An indoor electrical cabinet, 686 mm wide and 2,261 mm high, is riveted together from a back, two end walls and two long side walls. Design the side wall; one shape must serve left and right.

- Positions run from the wall's mid-length, its outer face and the back's inner face. The front cover seats 360 mm from the back.
- Back: 16 rivets of 4 mm, 146.5 mm apart, 11 mm in from the outer face.
- Front cover: seven M5 screws, 368.3 mm apart, 11 mm in. On the hinge side they carry the front, estimated at 360 N.
- End walls: their tabs lie inside this wall and have 4.2 mm rivet holes 1,119.5 mm from mid-length, 60 and 300 mm from the back. These heights may be 0.5 mm out.
- The end walls' flanges occupy the last 19 mm at each corner.
- 2,000 a year, at low cost.

The wall has to join the back, the front and both ends without welding. A channel does this: its web is the cabinet's side, and a 19 mm flange on each edge takes the rivets or the front's screws. It is punched and folded from 2 mm galvanised sheet, so a 2.26 m part never goes through the paint line.

The front flange has seven 6.4 mm holes for M5 clinch nuts. Right under their screws, 368.3 mm apart, the nuts at both ends of the row would sit too near the flange's ends: 6.3 mm, where an M5 clinch nut needs about 7.1 mm. These two therefore lie 0.8 mm further in, 1,104.1 mm from mid-length, which gives the 7.1 mm. Their screws still enter, as an M5 screw has 1 mm of play each way in the hinge strip's 7 mm holes and 1.5 mm in the front's 8 mm holes. In the strip that leaves only 0.2 mm for errors in the holes, so its designer is asked to open its two end holes to 8 mm, which leaves 0.7 mm.

Sharing 360 N, each screw carries about 51 N of weight. The front's middle also hangs about 0.33 m from its hinge. These 119 N m load the end screws most, with some 35 N square to the weight: about 62 N in all, still little for M5. All rows are symmetrical about mid-length, so the same wall turns round for the other side.

The flanges stop 19.3 mm short of each end, 0.3 mm clear of the end walls' flanges. The web runs on alone to cover the tabs. 

The corner rivets pass 5.4 x 4.4 mm slots, long from back to front. With the 4.2 mm holes behind them they give 0.8 mm of play each way, enough for the 0.5 mm error.

CAD program (OpenSCAD, mm):

```openscad
// Side wall.

$fn = 96;

FIXING_THREAD = 5;
CLINCH_HOLE = [[5, 6.4], [6, 8.7]];  // for clinch nuts, by thread; they lie behind the sheet
BOX_L = 2261;
BOX_D = 362;
BOX_T = 2;
WALL_R = 2.5;  // inside radius of the box's flanges
FLANGE = 19;
CORNER_GAP = 0.3;
BOSS_H = 5;  // bosses hold the back off the building's wall
FLOOR = BOSS_H + BOX_T;  // from the building's wall to the back's inner face, which is z = 0 below
RIM = BOSS_H + BOX_D;  // from the building's wall to the front flanges' outer face
WALL_H = RIM - FLOOR;
SEAM = 11;  // rivets and front screws, from the outside of the walls
RIVET_HOLE = 4.2;
RIVET_SLOT = [5.4, 4.4];  // in the outer sheet, under the rivet's head: 0.8 of play each way across the bends, 0.3 along them
SIDE_RIVET_ROW = [16, 146.5];
FRONT_SCREW_ROW = [7, 368.3];
NUT_EDGE = 7.1;  // least distance from a clinch nut's middle to the flange's end
CORNER_RIVETS = [60, 300];
eps = 0.01;

// Evenly spaced places about 0.
function spaced(count, pitch) = [for (i = [0 : count - 1]) pitch * (i - (count - 1) / 2)];

BOX_RELIEF = WALL_R + 1.5 * BOX_T;
SIDE_RIVETS = spaced(SIDE_RIVET_ROW[0], SIDE_RIVET_ROW[1]);
FRONT_SCREWS = spaced(FRONT_SCREW_ROW[0], FRONT_SCREW_ROW[1]);
NUT_REACH = BOX_L / 2 - FLANGE - CORNER_GAP - NUT_EDGE;
FRONT_NUTS = [for (y = FRONT_SCREWS) max(-NUT_REACH, min(NUT_REACH, y))];  // the end ones lie 0.8 inward of their screws, within the play of the screw holes

// Area within one face of the folded sheet, from x = -depth to the web;
// r is that face's radius at the bends.
module fold_face(r, depth) {
    centre = WALL_R + BOX_T;
    hull() {
        translate([-depth, centre - r])
            square([depth - centre, WALL_H - 2 * (centre - r)]);
        for (z = [centre, WALL_H - centre])
            translate([-centre, z]) circle(r);
    }
}

// The channel that all four walls share; its outside lies at 0.
module wall_section() {
    difference() {
        fold_face(WALL_R + BOX_T, FLANGE);
        fold_face(WALL_R, FLANGE + eps);
    }
}

// Round-ended slot of size [long, wide], long along y.
module slot(size) {
    hull()
        for (s = [-1, 1])
            translate([0, s * (size[0] - size[1]) / 2]) circle(d = size[1]);
}

difference() {
    union() {
        rotate([90, 0, 0])
            linear_extrude(BOX_L - 2 * (FLANGE + CORNER_GAP), center = true)
                wall_section();
        translate([-BOX_T, -BOX_L / 2, BOX_RELIEF])
            cube([BOX_T, BOX_L, WALL_H - 2 * BOX_RELIEF]);
    }
    for (y = SIDE_RIVETS)
        translate([-SEAM, y, -eps])
            cylinder(d = RIVET_HOLE, h = BOX_T + 2 * eps);
    for (y = FRONT_NUTS)
        translate([-SEAM, y, WALL_H - BOX_T - eps])
            cylinder(d = lookup(FIXING_THREAD, CLINCH_HOLE), h = BOX_T + 2 * eps);
    for (s = [-1, 1], z = CORNER_RIVETS)
        translate([-BOX_T - eps, s * (BOX_L / 2 - SEAM), z])
            rotate([90, 0, 90])
                linear_extrude(BOX_T + 2 * eps)
                    slot(RIVET_SLOT);
}
```
